The lower arms and trailing links of a vehicle's suspension end in rings, each of which holds a rubber-like bush. The bush is 37.6 mm across when free, is meant for a 36 mm bore and is 50 mm long, with chamfers of 0.5 mm at its ends. It sits on a steel sleeve 20 mm across and 50 mm long. The ring is welded to steel plate 8 or 12 mm thick. It turns in a fork whose legs are 50.8 mm apart, until the pivot bolt draws them on to the sleeve, and whose base lies 28.5 mm from the pivot axis. Braking loads it with up to 5 kN across the axis and, on the lower arms, about 2 kN along it. Water and salt reach it. With 2,400 needed a year, one design should serve all places.

The bush sets the bore at 36 mm, which squeezes its wall by about a tenth and holds it without glue.

The outside is 44 mm, so the wall is 4 mm and the ring passes the fork's base with 6.5 mm to spare. The length is 42 mm, which leaves 4 mm to each leg once the bolt is tight, so the arm can tilt a little on its bush. The bush stands out at both ends; whether its grip keeps steel from touching steel under 2 kN along the axis is to be tested.

Under 5 kN the two side walls share 5,000 / (2 × 4 × 42) = 15 MPa of direct tension. Bending beside the weld is higher and is to be tested.

S235 welds readily to the arms. The ring is turned from thick tube, which wastes little metal and gives the press fit a true bore. Chamfers of 0.5 mm lead the bush in: they open the bore's ends to 37 mm, and the bush's own chamfers bring its ends down to 36.6 mm. The bore is masked when the welded arm is coated.

The model, in CadQuery:

```python
"""Eye."""

import cadquery as cq

EYE = [(18, -21), (22, -21), (22, 21), (18, 21)]

# A turned profile (radius, z) with a lead-in chamfer on each outside corner.
result = (
    cq.Workplane("XZ")
    .polyline(EYE)
    .close()
    .revolve(360, (0, 0, 0), (0, 1, 0))
    .edges("%CIRCLE")
    .chamfer(0.5)
)
```
